Please design the first gear of a toy robot's foot drive, which sits on the motor's shaft. There are two drives in a robot, so 120,000 a year.

All lengths are from the motor's front face. The shaft is 2 mm across, knurled, and 9.5 mm long. The mating gear has 36 teeth, module 0.5, 20° pressure angle, with a profile shift of −0.3; its teeth lie from 5.1 to 7.6 mm, and its axis is 11.5 mm from the shaft. The stage must reduce 3.6 to 1. A fixed cup round the shaft is 7.2 mm across and closes at 10.8 mm; the wall on the motor's side ends at 1.3 mm.

The motor runs at 9,000 rpm with 0.9 mN m, and electronics hold it to 1.4 mN m. Grease, indoor dust, and frequent starts and reversals.

A ratio of 3.6 against 36 teeth means ten teeth. So few are badly undercut at 20°, so I shift the profile by +0.3, which thickens their roots. The mating gear's −0.3 cancels it, and the axes stay 11.5 mm apart.

The load is small: 1.4 mN m on a 2.5 mm pitch radius is 0.56 N. Wear and noise matter more, and moulded acetal runs quietly in grease with no machining.

The bore is 1.95 mm for a press on the knurled 2 mm shaft. About 1 mm of plastic remains between the bore and the tooth roots. The gear is 6 mm long, far more than the mesh needs, because the grip needs the length: the shaft goes 5.2 mm in, and past the lead-in 4.9 mm of the bore grips it.

The bore is blind, with a 0.8 mm floor. The worker presses until the shaft meets it, and the gear then stands from 4.3 to 10.3 mm without a gauge, clear of wall and cup. A small lead-in starts the shaft straight.

The model, in OpenSCAD:

```openscad
// Motor pinion. Pressed on until the shaft meets the floor of its bore.
//
// z = 0 is its closed end, 10.3 mm from the motor's front face; z runs toward the motor.

$fn = 96;

MODULE = 0.5;
PINION_Z = 10;
SHIFT = 0.3;
BACKLASH = 0.14;
MOTOR_PINION_L = 6;
BORE_FLOOR = 0.8;
BORE = 1.95;
FLANK_STEPS = 12;

function polar(radius, degrees) = radius * [cos(degrees), sin(degrees)];

// The centre of the circle through three points.
function centre(a, b, c) =
    let (u = b - a, v = c - a, d = 2 * (u.x * v.y - u.y * v.x))
    a + [v.y * (u * u) - u.y * (v * v), u.x * (v * v) - v.x * (u * u)] / d;

// Points along the arc from a through b to c, shorter than a half turn.
function arc(a, b, c, steps) =
    let (
        m = centre(a, b, c),
        from = atan2(a.y - m.y, a.x - m.x),
        to = atan2(c.y - m.y, c.x - m.x),
        sweep = (to - from + 540) % 360 - 180
    )
    [for (i = [0:steps]) m + polar(norm(a - m), from + sweep * i / steps)];

// An involute gear's face, 20 degrees, with a tooth on +x.
module teeth(count, shift) {
    pitch = MODULE * count / 2;
    pressure = 20;
    base = pitch * cos(pressure);
    tip = pitch + MODULE * (0.95 + shift);
    root = pitch - MODULE * (1.25 - shift);
    low = max(base, root);

    function involute(r) =
        let (a = acos(min(base / r, 1)))
        tan(a) * 180 / PI - a;
    function half(r) =
        (MODULE * (PI / 2 + 2 * shift * tan(pressure)) - BACKLASH / 2) / (2 * pitch) * 180 / PI
        + involute(pitch) - involute(r);
    function at(r) = polar(r, -half(r));

    flank = concat(
        low > root ? [at(root)] : [],
        arc(at(low), at((low + tip) / 2), at(tip), FLANK_STEPS)
    );
    last = len(flank) - 1;
    tooth = concat(flank, [for (i = [last:-1:0]) [flank[i].x, -flank[i].y]]);

    polygon([
        for (k = [0:count - 1], p = tooth)
            let (a = 360 * k / count)
            [p.x * cos(a) - p.y * sin(a), p.x * sin(a) + p.y * cos(a)]
    ]);
}

// The bore's lead-in is at its open end, z = length.
module bore(diameter, length, floor) {
    r = diameter / 2;
    rotate_extrude()
        polygon([
            [0, floor],
            [r, floor],
            [r, length - 0.3],
            [r + 0.3, length],
            [r + 0.3, length + 1],
            [0, length + 1]
        ]);
}

difference() {
    linear_extrude(MOTOR_PINION_L)
        teeth(PINION_Z, SHIFT);
    bore(BORE, MOTOR_PINION_L, BORE_FLOOR);
}
```
